In a 400 V contactor this part (100,000 a year) links the armature to four moving contact bridges, near arcs, and travels 6 mm rearward under 34 N. With z forward from the armature's back and y from the magnet's axis, an 18 mm stack hangs at y = 0 on a 6 x 0.5 mm strip between z = -4.8 and -3.5, and return springs (6.2 mm outside, 0.45 mm wire) push at y = ±16.6. Bridges 2 mm thick, with 6 mm necks and 8 mm shoulders, lie at y = -15.6, -1.3 and 13, underside z = 13.4, beneath springs 5 mm across and 10 mm long; a 1 mm one (3 and 4.2 mm) lies at y = 25, z = 19, beneath a 3 x 6.5 mm spring. Each must lift 2 mm. The housing's ways measure 9.8 x 12 mm at their mouths (12.3 mm wide at the outer poles, 7.4 mm at y = 25), its pole barriers end at z = 2.5, and a hand and an add-on block must reach the middle way through a cover at z = 32. A slot in this cover, 4.8 mm wide and out to y = 13.5, is for a flag that shows the carrier's position. The housing's side wall has a window about 13 mm wide, up to z = -5, through which no finger may reach the return spring at y = -16.6.

Arcs and sliding fits call for an insulator that keeps its size, so the carrier is moulded in glass-filled PBT. The main pull runs along x, which forms the bridge windows without slides; only the strip's openings need one.

A 2.5 mm deck separates contacts from magnet. Towers 9 mm thick rise from it through the housing's ways. Ribs 1.3 mm thick stand 7 mm above the deck, so after 6 mm of travel they still overlap the barriers by 1 mm.

Each main window is 6.3 mm wide at the bottom and 8.3 mm higher up. A bridge enters high and drops, and its shoulders then lock it in, even when lifted 2 mm. Pips centre all the springs.

Two cheeks, 18.4 mm apart, hold the armature and have openings for the strip. The middle tower goes on through the cover to a forked head with a T-slot, which can be pressed by hand or drive the add-on block.

The model, in CadQuery:

```python
"""Carrier. The brief's z = 0, the back of the armature's yoke, lies at z = 57.5 here (ARMATURE_Z)."""

from math import radians, tan
import cadquery as cq

DRAFT = 0.5
WALL = 2
ENDS = (1, -1)
STROKE, WIPE = 6, 2  # travel of the carrier, and the part of it after the contacts touch
PLAY = 0.2
STACK = 18
YOKE = 7.5
ARMATURE_Z = 57.5
RETAINER_T = 0.5
RETAINER_W = 6
RETAINER_Z = 54
RETAINER_Y, RETAINER_ANGLES = (5.5, 11.75, 12.7), (8, 38)  # its bow, its hooks and its ends
CHEEK_Y = (STACK / 2 + PLAY, STACK / 2 + PLAY + WALL)
SHELF_Z = (39, 41.5)
SMALL_T = 1.5
RETURN_Y = 16.6
MID_Y, PITCH, AUX_Y = -1.3, 14.3, 25
POLES = [MID_Y + i * PITCH for i in (-1, 0, 1)]
INNER_Y = (-22.9, 28.3)
DECK_Z = 60
SEAT_Z = 62
AUX_SEAT_Z = 69
BODY_X = 20.3
WINDOW_X = 6.3
RIB_T, RIB_Z = 1.3, DECK_Z + STROKE + 1  # the carrier's ribs lap the barriers over the whole stroke
STRAP_T = 2.5
TIP = (5, 5.5, 1.2)
STUD_H = 1
BRIDGE_T = 2
BRIDGE_HALF = (3, 4)
AUX_BRIDGE_HALF = (1.5, 2.1)
AUX_BRIDGE_T = 1
BRIDGE_Z = SEAT_Z + STRAP_T + 2 * TIP[2] + STROKE - WIPE
AUX_BRIDGE_Z = AUX_SEAT_Z + SMALL_T + 2 * STUD_H + STROKE - WIPE
TOWER_X, TOWER_HALF, AUX_TOWER_HALF, TOWER_Z, HEAD_Z = 4.5, 5.55, 3.1, 86, 97.8
HEAD_SLOT_X, FLAG_X, FLAG_Y, FLAG_Z = 2.8, 2, (10.1, 13.1), 95
RETURN_SPRING = (0.45, 6.2, 9, 26, ARMATURE_Z - SHELF_Z[1])
CONTACT_SPRING = (0.5, 5, 5.5, 14.5, 10)
AUX_SPRING = (0.3, 3, 7, 8.5, 6.5)


def lean(height):
    return height * tan(radians(DRAFT))


def about(middle, half):
    return middle - half, middle + half


def times(sign, sizes):
    return tuple(sign * v for v in sizes)


def wedge(x, y, z, draft=1):
    """A drafted box. Its section holds at the first value of x, and narrows toward the second (widens, where draft is -1)."""
    length, wide, high = (abs(b - a) for a, b in (x, y, z))
    u = draft * lean(length)
    # local x runs along y, and local y along the pull
    plane = cq.Plane((x[0], sum(y) / 2, sum(z) / 2), (0, 1, 0), (0, 0, -1 if x[1] > x[0] else 1))
    return cq.Workplane(plane).wedge(wide, length, high, u, u, wide - u, high - u, centered=(True, False, True))


def pin(x, y, z, d):
    """A drafted boss, d across at z[0]."""
    height = abs(z[1] - z[0])
    return cq.Solid.makeCone(d / 2, d / 2 - lean(height), height, cq.Vector(x, y, z[0]), cq.Vector(0, 0, z[1] - z[0]))


def retainer_drop(y):
    return (y - RETAINER_Y[0]) * tan(radians(RETAINER_ANGLES[0]))


SILL_Z = RETAINER_Z - RETAINER_T - retainer_drop(CHEEK_Y[1])

# one half, drafted from the middle plane
carrier = (
    wedge((0, BODY_X - WALL - 0.5), (INNER_Y[0] + 0.5, INNER_Y[1] - 0.5), (ARMATURE_Z, DECK_Z))
    .union(wedge((0, BODY_X), about(0, STACK / 2 + 1.3), (ARMATURE_Z, DECK_Z)))  # parts the poles from the armature
    .union(wedge((0, WINDOW_X), (INNER_Y[0] + 0.5, INNER_Y[0] + 2), (SHELF_Z[1] + 3, ARMATURE_Z + 1)))  # keeps a finger off the spring
)
for side in ENDS:
    carrier = carrier.union(wedge((0, 6.5), times(side, CHEEK_Y), (ARMATURE_Z - YOKE, ARMATURE_Z + 1)))
carrier = carrier.union(wedge((0, TOWER_X), about(MID_Y, TOWER_HALF), (DECK_Z - 1, HEAD_Z)))
for y, half in ((POLES[0], TOWER_HALF), (POLES[2], TOWER_HALF), (AUX_Y, AUX_TOWER_HALF)):
    carrier = carrier.union(wedge((0, TOWER_X), about(y, half), (DECK_Z - 1, TOWER_Z)))
for y in POLES:  # ribs make a trough under each pole, and part it from the next
    for side in ENDS:
        rib_y = (y + side * (TOWER_HALF - RIB_T), y + side * TOWER_HALF)
        carrier = carrier.union(wedge((0, BODY_X - WALL - 0.5), rib_y, (DECK_Z - 1, RIB_Z)))
windows = [(y, BRIDGE_Z, BRIDGE_T, BRIDGE_HALF, CONTACT_SPRING) for y in POLES] + [(AUX_Y, AUX_BRIDGE_Z, AUX_BRIDGE_T, AUX_BRIDGE_HALF, AUX_SPRING)]
for y, floor, t, (neck, wide), spring in windows:
    roof = floor + t + spring[4]
    carrier = (
        carrier.cut(wedge((0, TOWER_X), about(y, neck + 0.15), (floor, roof), draft=-1))
        .cut(wedge((0, TOWER_X), about(y, wide + 0.15), (floor + t + WIPE + 0.3, roof), draft=-1))
        .cut(wedge((TOWER_X, 1), about(y, wide - 0.4), (DECK_Z + 1, floor - WALL)))
    )
carrier = carrier.union(wedge((0, FLAG_X), FLAG_Y, (TOWER_Z - 1, FLAG_Z)))  # position flag
carrier = carrier.mirror("YZ", union=True)

# forked head: its T-slot drives an add-on block
carrier = (
    carrier.cut(wedge((-TOWER_X, HEAD_SLOT_X), about(MID_Y, 2.4), (TOWER_Z + 1, HEAD_Z + 1)))
    .cut(wedge((-TOWER_X, HEAD_SLOT_X), about(MID_Y, 3.6), (TOWER_Z - 0.5, HEAD_Z - 2.5)))
    .cut(wedge((TOWER_X, HEAD_SLOT_X), about(MID_Y, TOWER_HALF + 1), (HEAD_Z - 1.5, HEAD_Z + 1)))
)
for side in ENDS:
    carrier = carrier.cut(wedge((TOWER_X, 0.5), about(MID_Y + side * TOWER_HALF, 0.9), (TOWER_Z + 2, HEAD_Z - 2)))

# pips for the springs, windows for the retainer
for y, floor, t, _, spring in windows:
    roof = floor + t + spring[4]
    carrier = carrier.union(pin(0, y, (roof + 0.1, roof - 1), spring[1] - 2 * spring[0] - 0.4))
for side in ENDS:
    pip = cq.Solid.makeCone(
        RETURN_SPRING[1] / 2 - RETURN_SPRING[0] - 0.2, 0.8, 2.6, cq.Vector(0, side * RETURN_Y, ARMATURE_Z + 0.1), cq.Vector(0, 0, -1)
    )
    carrier = carrier.union(pip)
carrier = carrier.cut(
    cq.Workplane("XY", origin=(0, 0, SILL_Z)).box(
        RETAINER_W + 2 * PLAY, 2 * (CHEEK_Y[1] + 0.5), RETAINER_Z + 0.3 - SILL_Z, centered=(True, True, False)
    )
)

result = carrier
```
